A clamp arm that holds sheet metal must be able to rise a little as the sheet lifts at each press stroke, yet have no play in any other direction. Design the hinge that joins it to its carriage.

The hinge line is level and square to the arm, 556 mm behind the jaw. Carriage and arm end in flat tops at the same height, 60 and 70 mm wide; their ends can be set as far apart as you need. The jaw rises up to 12 mm from its level position, and a screw carries the arm's weight at rest.

At worst the sheet pushes the arm lengthways with 370 N and sideways at the jaw with 118 N. The arm mustn't slew under that. Up to 120 strokes a minute, with oil about. 480 a year.

The rise of 11.8 mm at 556 is only 0.021 rad, small enough for a bending strip, which has no play and nothing to wear.

Hard spring steel strip of 2 mm, free over 16 mm, sees 206,000 × 2 × 0.0213 / (2 × 16) = 274 MPa at full rise. That is modest for spring steel, though its life is still to be tested. A shorter free length would raise the stress in proportion.

The full 60 mm width resists slewing: 118 N × 0.556 m is 66 N m, or 55 MPa across the strip.

Another 20 mm at each end is clamped under a 6 mm steel plate as wide as the leaf, as screw heads alone would let the strip lift at the edge and bend at its holes. That makes the leaf 56 long. Each end has two 9 mm holes for M8 screws, 18 apart. Screws alone could slip in them, so two 6 mm dowels, 44 apart, fix each end in holes reamed together with the neighbour. The outline is cut by laser, and the edges are rounded, as a burr would start a crack.

CAD program (build123d, mm):

```python
"""Float leaf."""

from functools import cache
from types import SimpleNamespace as Sizes
from build123d import *

UP = (0, 0, 1)
DOWN = (0, 0, -1)
RIGHT = (1, 0, 0)
BACK = (0, 1, 0)
BOTH = (-1, 1)
GRIND, WELD_STOCK = 0.5, 3  # stock on ground faces, and the least on a weldment's seats
CLEAR = {3: 3.4, 4: 4.5, 5: 5.5, 6: 6.6, 8: 9, 10: 11, 16: 18}  # ISO 273
GUIDE_30 = Sizes(w=28, h=26, waist=20.5, pitch=80, screw=8, sink=12, high=42, gap=6, wide=90, body=58, flange=16, long=97, steel=70, holes=(52, 72), thread=10)  # ISO 12090 size 30
GUIDE_15 = Sizes(w=15, h=15, waist=11, pitch=60, screw=4, sink=5.3, high=24, gap=4.3, wide=47, body=32, flange=9, long=61, steel=39, holes=(30, 38), thread=5)  # ISO 12090 size 15
PUSHER = Sizes(bore=40, stroke=100, side=54, long=205, cap=33, holes=38, sink=7, collar=35, nose=20, rod=16, stand=30, thread=12, pitch=1.25, stud=24)  # ISO 15552
JOINT = Sizes(d=28, long=38, neck=10, flats=17, stud=20)  # floating joint on the rod
BED_L = 3500
SHOULDER_Z = 620
X_PAD = Sizes(w=50, h=30, long=BED_L, seat=24.5)
X_RAIL_Z = SHOULDER_Z + X_PAD.seat
STRIPS, STRIP_W, SLOT_W = 5, 390, 125
STRIP_PITCH = STRIP_W + SLOT_W
TABLE_W = STRIPS * STRIP_PITCH - SLOT_W
FRONT_Y, REAR_Y = -820, 1230
GIRDER_X = STRIP_PITCH
FASCIA = Sizes(t=8, h=168, corner=215)
FRAME = dict(w=40, h=120, wall=4, r=6)
SIDE_TUBE = Sizes(**FRAME, long=REAR_Y - FRONT_Y - FASCIA.t)
FRONT_TUBE = Sizes(**FRAME, long=TABLE_W - 2 * SIDE_TUBE.w)
REAR_TUBE = Sizes(**FRAME, long=TABLE_W)
INSIDE_FRONT, INSIDE_REAR = FRONT_Y + FASCIA.t + FRONT_TUBE.w, REAR_Y - REAR_TUBE.w
FLAT_TUBE = dict(w=100, h=50, wall=4, r=6)
GIRDER = Sizes(**FLAT_TUBE, long=INSIDE_REAR - INSIDE_FRONT)
SADDLE = Sizes(w=120, h=40, long=2 * GIRDER_X + GIRDER.w, seat=5.5)
Y_RAIL = Sizes(long=1640, mid=285)
Y_PAD = Sizes(w=50, h=15, long=Y_RAIL.long, seat=9.5)
SADDLE_Z = X_RAIL_Z + GUIDE_30.high
GIRDER_Z = SADDLE_Z + SADDLE.h - SADDLE.seat
Y_RAIL_Z = GIRDER_Z + GIRDER.h + Y_PAD.seat
BEAM_Z = Y_RAIL_Z + GUIDE_30.high
BEAM = Sizes(t=17, front=-120, back=40, end=825, wing=200, wing_w=140, finger=255, finger_w=60, r=10, blocks=(-70, 150))
PLATE_Z = BEAM_Z - WELD_STOCK
BEAM_TOP = PLATE_Z + BEAM.t
SLIDE_Z = BEAM_TOP
BASE = Sizes(w=60, h=16, long=226)
BASE_T = BASE.h - 2 * GRIND
BASE_Z = SLIDE_Z + GUIDE_15.high
BASE_TOP = BASE_Z + BASE_T
PUSHER_Y = -115
JOINT_Y = PUSHER_Y + PUSHER.stand + PUSHER.stroke + 8
PUSH_BLOCK = Sizes(w=60, h=60, long=45, back=JOINT.stud, y=JOINT_Y + JOINT.long)
LEAF = Sizes(w=60, t=2, free=16, held=20, z=BASE_TOP + 28, screws=9, pins=22, pin=6, clamp=6)
FLOAT_Y = PUSH_BLOCK.y + PUSH_BLOCK.long + LEAF.free / 2
LEAF_ROWS = [FLOAT_Y + s * (LEAF.free + LEAF.held) / 2 for s in BOTH]


def plain(d, depth, spots, along=DOWN, **more):
    return [dict(at=at, along=along, d=d, depth=depth, **more) for at in spots]


def through(d, thick, spots, along=DOWN, **more):
    return plain(d, thick + 1 + round(0.3 * d), spots, along, **more)


def reamed(d, thick, spots, along=DOWN, under=0, edge=0.5):
    return through(d - 0.2, thick + 2, spots, along, ream=round(d - under, 2), countersink=d + 2 * edge)


def leaf_spots(apart, y, z):
    return [(s * apart, y, z) for s in BOTH]


LEAF_HOLES = reamed(LEAF.pin, LEAF.t, [spot for y in LEAF_ROWS for spot in leaf_spots(LEAF.pins, y - FLOAT_Y, LEAF.t)], edge=0.1)  # the dowels keep the arm from slewing
CUT = Mode.SUBTRACT
STANDING = (Align.CENTER, Align.MIN)


def facing(at, z=UP, x=None):
    return Plane(origin=at, x_dir=x or (BACK if abs(z[0]) == 1 else RIGHT), z_dir=z).location


def rod(d, long, at=(0, 0, 0), along=UP, mode=Mode.ADD, tip=None):
    """A cylinder, or a cone that ends at the diameter tip."""
    with Locations(facing(at, along)):
        if tip is None:
            Cylinder(d / 2, long, align=(Align.CENTER, *STANDING), mode=mode)
        else:
            Cone(d / 2, tip / 2, long, align=(Align.CENTER, *STANDING), mode=mode)


def drill(holes):
    kinds = {}
    for hole in holes:
        kinds.setdefault(tuple((k, v) for k, v in hole.items() if k not in ("at", "along")), []).append(facing(hole["at"], hole["along"]))
    for kind, places in kinds.items():
        hole = dict(kind)
        d = hole.get("ream", hole["d"])
        with Locations(*places):
            rod(d, hole["depth"], mode=CUT)
            if "angle" not in hole:
                rod(d, 0.3 * d, (0, 0, hole["depth"]), mode=CUT, tip=0)
            if "tap" in hole:
                rod(hole["tap"], hole["tap_depth"], mode=CUT)
            if "countersink" in hole:
                rod(hole["countersink"], hole["countersink"] / 2, mode=CUT, tip=0)


def leaf_holes(apart, y, d):
    with Locations(*leaf_spots(apart, y, 0)):
        Circle(d / 2, mode=CUT)


@cache
def make_float_leaf():  # a hinge without play
    with BuildPart() as piece:
        with BuildSketch():
            RectangleRounded(LEAF.w, LEAF.free + 2 * LEAF.held, 2)
            for y in LEAF_ROWS:
                leaf_holes(LEAF.screws, y - FLOAT_Y, CLEAR[8])
        extrude(amount=LEAF.t)
        drill(LEAF_HOLES)
    return piece.part


result = make_float_leaf()
```
